Please design the piece that hangs a horizontal air slide on a machine frame. The frame offers two upright 45 mm columns, 75 mm apart in line with the slide's travel. The slide lies beside them. It is 60 mm wide, 66 mm over its cover, and its underside has M6 threads 17 mm deep at the corners of a 96 × 48 mm rectangle centred on its width, with 9 mm centring seats 2.1 mm deep.

Slide and payload weigh about 150 N. At full reach, 93 N of that hangs 263 mm ahead of the midpoint between the columns. Each end stop adds a push of about 500 N along the travel. Fitters must be able to set the height by hand and lock it. It works indoors and dry; we need 300 a year.

The clamp has to grip two columns and carry a slide beside them, so I make it one stepped block, 140 × 130 × 40 mm, milled from 6061 plate. The full 40 mm height grips the columns against tilting. Under the slide only a 15 mm tongue remains, which leaves room for M6 screws from below, with their heads sunk 7 mm.

The column axes lie 62.5 mm from the slide's centreline, which leaves 10 mm between the columns and the slide's body. Each 45 mm bore has its own 3 mm slit and two M8 screws, so each column is gripped separately. The screws pass the outer cheek freely and thread into the web between the columns. The bores are finished before slitting, because the cheeks can spring once they are cut free. Two 9 mm seats on a diagonal take sleeves that place the slide.

The part in CadQuery (millimetres):

```python
"""Column clamp."""

import cadquery as cq

PITCH = {4: 0.7, 5: 0.8, 6: 1, 8: 1.25, 12: 1.75}
CLEAR = {4: 4.5, 5: 5.5, 6: 6.5, 8: 9, 12: 13}
CAP_BORE = {5: 9.5, 6: 10.5}
CAP_DEPTH = 7  # counterbore for an M6 cap screw
RUN_OUT = 2  # pitches of drilled hole under a thread
MOUTH = 0.3  # chamfer at a tapped or reamed hole
LEAD = 0.5  # lead-in of a column bore
EDGE = 0.4  # broken edges
CORNER = 0.5  # upright corners of plates
GRID = 48
SEAT_D, SEAT_DEPTH = 9, 2.1  # K7 seat of a centring sleeve
WIDTH = 60  # of the slide
CLAMP_L, CLAMP_T, CLAMP_REACH = 140, 40, 100
TONGUE_T = 15  # the part under the slide
CLAMP_BACK = WIDTH / 2  # flush with the slide's far side
COLUMN_D, COLUMN_PITCH, COLUMN_Y = 45, 75, -62.5
SLIT_W = 3
PINCH_Y = -91
PINCH_Z = (9, 31)
PINCH_DEPTH = 56
BASE_ROWS = (-GRID, 0, GRID)
SIDES = (-1, 1)

COLUMNS = [(side * COLUMN_PITCH / 2, COLUMN_Y) for side in SIDES]
BASE_HOLES = [(x, side * GRID / 2) for x in BASE_ROWS for side in SIDES]
CLAMP_HOLES = [(x, y) for x, y in BASE_HOLES if x]
CLAMP_SLEEVES = [(x, y) for x, y in CLAMP_HOLES if x * y > 0]
CHEEK_L = (CLAMP_L - COLUMN_PITCH) / 2
TONGUE_Z = CLAMP_T - TONGUE_T

TOP = cq.Workplane("XY", origin=(0, 0, CLAMP_T))
TONGUE_UNDERSIDE = cq.Workplane(cq.Plane((0, 0, TONGUE_Z), (1, 0, 0), (0, 0, -1)))

clamp = (
    cq.Workplane("XY", origin=(0, -CLAMP_REACH, 0))
    .box(CLAMP_L, CLAMP_REACH + CLAMP_BACK, CLAMP_T, centered=(True, False, False))
    .edges("|Z")
    .fillet(CORNER)
    .faces("<Z or >Z")
    .edges()
    .chamfer(EDGE)
)

# room for the slide under the tongue
clamp = clamp.cut(
    cq.Workplane("XY", origin=(0, -WIDTH / 2, 0)).box(
        CLAMP_L, CLAMP_REACH, TONGUE_Z, centered=(True, False, False)
    )
)

# column bores and their slits
clamp = (
    clamp.copyWorkplane(TOP)
    .pushPoints(COLUMNS)
    .hole(COLUMN_D)
    .edges("%CIRCLE")
    .edges(cq.selectors.RadiusNthSelector(-1))
    .chamfer(LEAD)
)
clamp = clamp.cut(
    cq.Workplane("XY")
    .pushPoints([(x, y - CLAMP_REACH) for x, y in COLUMNS])
    .box(SLIT_W, CLAMP_REACH, CLAMP_T, centered=(True, False, False))
)

# pinch screws: clearance in the cheek, thread beyond the slit
for side in SIDES:
    for d, depth in (
        (CLEAR[8], CHEEK_L),
        (8, PINCH_DEPTH),
        (round(8 - PITCH[8], 1), PINCH_DEPTH + RUN_OUT * PITCH[8]),
    ):
        clamp = clamp.cut(
            cq.Workplane("YZ", origin=(side * CLAMP_L / 2, 0, 0))
            .pushPoints([(PINCH_Y, z) for z in PINCH_Z])
            .circle(d / 2)
            .extrude(-side * depth)
        )

# screws up into the slide, and seats of the centring sleeves
clamp = (
    clamp.copyWorkplane(TONGUE_UNDERSIDE)
    .pushPoints(CLAMP_HOLES)
    .cboreHole(CLEAR[6], CAP_BORE[6], CAP_DEPTH)
)
clamp = (
    clamp.copyWorkplane(TOP)
    .pushPoints(CLAMP_SLEEVES)
    .hole(SEAT_D, SEAT_DEPTH)
    .faces(">Z")
    .edges("%CIRCLE")
    .filter(lambda e: abs(e.radius() - SEAT_D / 2) < 0.01)
    .chamfer(MOUTH)
)

result = clamp
```
